- Job: joins the hooks that hang on an excavator's coupler to the hydraulic rotator of a grapple.
- Datum: rotation axis and the plate's underside; x along the hooks.
- Below: the rotator's flat top, 148 mm across, with a centring pilot 59.9 mm in diameter and 3 mm high. Its bore is open at the top and must be covered. Four M12 threads at x ±52, y ±30; screws 35 mm long on washers 25.4 mm across and 3 mm thick; at least 18 mm must engage.
- Above: two hook plates 20 mm thick, inner faces at y ±90, and an 8 mm cross web between them at x −10.
- Load: 5.8 kN hanging, 450 N m of torque, and 11 kN sideways at up to 745 mm below the underside.
- Outdoors, mud and rain.
- 200 a year.

The plate has to centre the rotator, close its bore and pass a bending moment of 11 × 0.745 = 8.2 kN m into the hooks. I cut it by laser from 10 mm S355, which welds well to hooks and web. Only the recess is milled: 60 mm in diameter and 4 mm deep, so the 3 mm pilot centres without touching bottom, and 6 mm of steel still covers the bore.

At 240 mm wide, the plate stands 10 mm outside each hook plate, enough for an outer fillet weld. It is 250 mm long, set 6 mm off the axis. The four 13.5 mm holes leave the M12 screws 22 mm of thread.

Tipping on the rotator's rim, the moment pulls about 33 kN on each of the two farther screws. The web stiffens the plate across the middle, but the screws stand 60 mm from the hooks, and local bending there is still to be tested.

CAD program (CadQuery, mm):

```python
"""Head plate."""

from math import cos, radians, sin
import cadquery as cq


def polar(radius, angle, centre=(0, 0)):
    return (centre[0] + radius * cos(radians(angle)), centre[1] + radius * sin(radians(angle)))


LEAD_IN, CORNER_R = 1, 3
PILOT_D = 60
PILOT_H = 3
HEAD_L, HEAD_W, HEAD_T, HEAD_SHIFT = 250, 240, 10, 6
RECESS_DEPTH = PILOT_H + 1  # for the rotator's pilot
HEAD_BOLTS, HEAD_HOLE = [polar(60, angle) for angle in (30, 150, 210, 330)], 13.5


def turned(*points):
    """A turned piece from the (diameter, z) corners of its half section."""
    return (
        cq.Workplane("XZ")
        .polyline([(d / 2, z) for d, z in points])
        .close()
        .revolve(360, (0, 0), (0, 1))
    )


plate = (
    cq.Workplane("XY")
    .center(HEAD_SHIFT, 0)
    .rect(HEAD_L, HEAD_W)
    .extrude(HEAD_T)
    .edges("|Z")
    .fillet(CORNER_R)
)
bolt_holes = cq.Workplane("XY").pushPoints(HEAD_BOLTS).circle(HEAD_HOLE / 2).extrude(HEAD_T)
recess = turned((0, 0), (PILOT_D + 2 * LEAD_IN, 0), (PILOT_D, LEAD_IN), (PILOT_D, RECESS_DEPTH), (0, RECESS_DEPTH))

result = plate.cut(bolt_holes).cut(recess)
```
